The customer cuts this gripping jaw to the shape of his work, 20 to 90 mm across and up to 25 mm deep, on a two-jaw lathe chuck. It sits on a carrier 35 mm wide with 1.5 mm x 60 degree serrations over 64.5 mm. The carrier's outer end is 103 mm from the chuck's axis when open and moves 3.7 mm inward; the opposite jaw does the same, and the two must never touch. Two M12 x 30 cap screws stand 24 and 49 mm from that outer end. They thread into a nut whose 13.98 mm neck rises 2.5 mm above the serrations' pitch line; the screw tips may go 17.5 mm below that line. Loosened, jaw, screws and nut can be reset together along the serrations, up to 2 teeth inward or 9 outward. Grip is 28.7 kN per jaw, and up to 50 mm is free in front. Chucks take 1,200 a year, before spares.

This jaw is meant to be cut away, so it must machine easily and cost little. Plain C45, milled and left soft, does both.

It is 95 mm long, which puts its inner end 8 mm from the axis when open and 4.3 mm when shut. Set two teeth inward, it still stops 1.3 mm short of the axis. The jaws never meet, yet even 20 mm work leaves metal to cut. The height is 34.5 mm above the pitch line. A 14 mm keyway, 3.5 mm deep, fits over the nut's neck with 1 mm to spare and leaves 31 mm above it for the 25 mm form.

The counterbores are 22 mm deep. They sink the 12 mm heads 10 mm below the front, leave 9 mm of steel under them and put the screw tips at their limit.

The jaw therefore has two settings: flush with the carrier's outer end for work up to 70 mm, and nine teeth, 13.5 mm, further out for larger work. Flush, it can't take the largest. A 90 mm form has a radius of 45 mm, but the inner counterbore starts 44.5 mm from the axis when open and 40.8 mm when shut. The form breaks into it by 0.5 to 4.2 mm and, at 25 mm deep, can cut the screw's head and seat. A 70 mm form still leaves 5.8 mm of steel before the counterbore. For work over 70 mm, jaw, screws and nut must be set outward before the form is cut. That leaves at least 9 mm of steel before the counterbore, and all the carrier's teeth still engage. The jaw's outer end then stands 116.5 mm from the axis when open. Its corners, 17 mm to each side, swing at 117.7 mm, 12.7 mm beyond the chuck's rim, and the lathe's tools must clear them.

Over the seat 43 teeth engage, 0.8 mm deep and 21 mm wide beside the keyway: 28,700 / (43 x 0.8 x 21) = 40 N/mm², low enough for soft steel.

The model, in CadQuery:

```python
"""Soft jaw."""

import math
import cadquery as cq

EDGE = 0.5  # chamfer on edges and at the mouths of holes
CLEAR = {5: 5.5, 6: 6.6, 12: 13.5}
GUIDE_W = 35
TOOTH = 1.5
TOOTH_ANGLE = 60
TOOTH_TIP = 0.4
TOOTH_ROOT = TOOTH / 4 / math.tan(math.radians(TOOTH_ANGLE / 2))
SLOT_W = 14
SOFT_L, SOFT_H, KEYWAY_H = 95, 34.5, 3.5
JAW_SCREW = 12
SCREW_END = 24
SCREW_GAP = 25
SCREW_XS = (-SCREW_END, -SCREW_END - SCREW_GAP)  # for work over 70 mm, set the jaw 9 teeth outward before cutting the form
JAW_SINK_D, JAW_SINK = 19, 22  # depth


def serration(first, count):
    """The grooves of a jaw seat that faces +z with its pitch line at z = 0, from x = first toward -x."""
    half = (TOOTH_ROOT + TOOTH_TIP) * math.tan(math.radians(TOOTH_ANGLE / 2))
    grooves = cq.Workplane("XZ")
    for k in range(count):
        x = first - k * TOOTH
        grooves = grooves.polyline(
            [(x, -TOOTH_ROOT), (x + half, TOOTH_TIP), (x - half, TOOTH_TIP)]
        ).close()
    return grooves.extrude(GUIDE_W, both=True)


screws = [(x, 0) for x in SCREW_XS]

jaw = (
    cq.Workplane("XY", origin=(-SOFT_L / 2, 0, -TOOTH_TIP))
    .box(SOFT_L, GUIDE_W, SOFT_H + TOOTH_TIP, centered=(True, True, False))
    .edges("|Z")
    .chamfer(EDGE)
    .faces(">Z")
    .edges()
    .chamfer(EDGE)
    .cut(cq.Workplane("XY").box(2 * SOFT_L, SLOT_W, 2 * KEYWAY_H))
    .cut(serration(-TOOTH / 2, int(SOFT_L / TOOTH)).rotate((0, 0, 0), (1, 0, 0), 180))
    .faces(">Z")
    .workplane(origin=(0, 0, SOFT_H))
    .pushPoints(screws)
    .cskHole(JAW_SINK_D, JAW_SINK_D + 2 * EDGE, 90, depth=JAW_SINK)
    .pushPoints(screws)
    .hole(CLEAR[JAW_SCREW])
)

result = jaw
```
